A cable bundle about 13 mm across, with hoses in it, passes through a robot joint's hollow shaft, whose 25 mm bore turns at up to 3,430 rpm, and a fixed liner must keep the two apart. From the joint's mounting seat, the rear cap's outer face lies at −46 mm, with a 24.1 mm hole and two M2.5 threads 32.5 mm apart; at the other end the slowly turning output has a 24.4 mm guide bore from 45.4 to 48.3 mm, and then narrows to 22 mm. The joint warms from 20 to 90 °C, the bundle twists and slides in the liner, and 1,200 are needed a year.

Cables slide inside this tube and its nose rubs in a turning bore, both without service. Acetal suits both, and turns from tube stock with its flange in one piece.

The outside is 24 mm, 0.5 mm clear of the fast shaft all round. A 1 mm wall leaves 22 mm for the bundle, flush with the bore that follows. The flange, 38 mm across and 2 mm thick, takes two M2.5 screws on a line through the axis.

Length is set by heat. From flange to nose the tube is 93 mm long and grows about 0.6 mm more than the metal around it by 90 °C. It ends at 47.4 mm, 0.9 mm short of the step, so some 0.3 mm is left when hot, and 2 mm still sits in the guide when cold.

The rear mouth is rounded to 2.5 mm, because the bundle bends there. The front mouth has 0.6 mm.

The part in OpenSCAD (millimetres):

```openscad
// Elbow cable tube.
// Its flange is screwed to the rear cap, and its nose is a plain bearing in the driven piece.
// The harness slides in it, so both mouths are rounded.

$fn = 96;
eps = 0.01;

LEAD = 0.5;  // lead-in chamfer
END_TURNS = 3.5;
WEB = 5;
TROUGH = 3;  // the stator's front end turns lie in a trough of the frame's web
CHAMBER = 8;  // the encoder's room
CAP_FLOOR = 3;  // the cap behind it

// the cable tube's flange, and the radii of its rear and front mouth
TUBE_WALL = 1;
TUBE_BRIM = 7;
TUBE_THICK = 2;
TUBE_MOUTHS = [2.5, 0.6];
TUBE_CLEARANCE = 2.9;  // for an M2.5 screw
NOSE_CHAMFER = 0.3;

// the elbow's joint module
flange = 6;
reducer = 34;
bore = 25;
growth = 0.6;
stack = 16;
brake = 14;
floor_thick = 7;

// stations along its axis
output = flange + reducer;
web = flange - WEB;
iron = web + TROUGH - 1 - END_TURNS;
step = iron - stack - END_TURNS - 1;
core = step - brake;
rear = core - CHAMBER - CAP_FLOOR;

tube = bore - 1;
tube_screws = [for (way = [-1, 1]) [0, way * (tube + TUBE_BRIM + 1.5) / 2]];  // beside the harness's way
hot_nose = floor_thick + 1;  // of the cable tube, beyond the output; it is drawn cold
nose = hot_nose - growth;

r = tube / 2;
back = rear - TUBE_THICK;
front = output + nose;

function arc(centre, radius, from, to, steps = $fn / 4) =
    [for (i = [0:steps])
        let (a = from + (to - from) * i / steps)
        centre + radius * [cos(a), sin(a)]];

// (radius, z)
module cable_tube_section() {
    inner = r - TUBE_WALL;
    brim = r + TUBE_BRIM;
    polygon(concat(
        arc([inner + TUBE_MOUTHS[0], back + TUBE_MOUTHS[0]], TUBE_MOUTHS[0], 180, 270),
        [
            [brim - LEAD, back],
            [brim, back + LEAD],
            [brim, rear],
            [r, rear],
            [r, front - NOSE_CHAMFER],
            [r - NOSE_CHAMFER, front]
        ],
        arc([inner + TUBE_MOUTHS[1], front - TUBE_MOUTHS[1]], TUBE_MOUTHS[1], 90, 180)
    ));
}

module cable_tube_cuts() {
    for (at = tube_screws)
        translate([at[0], at[1], back - eps])
            cylinder(d = TUBE_CLEARANCE, h = TUBE_THICK + 2 * eps);
}

module cable_tube() {
    difference() {
        rotate_extrude() cable_tube_section();
        cable_tube_cuts();
    }
}

cable_tube();
```
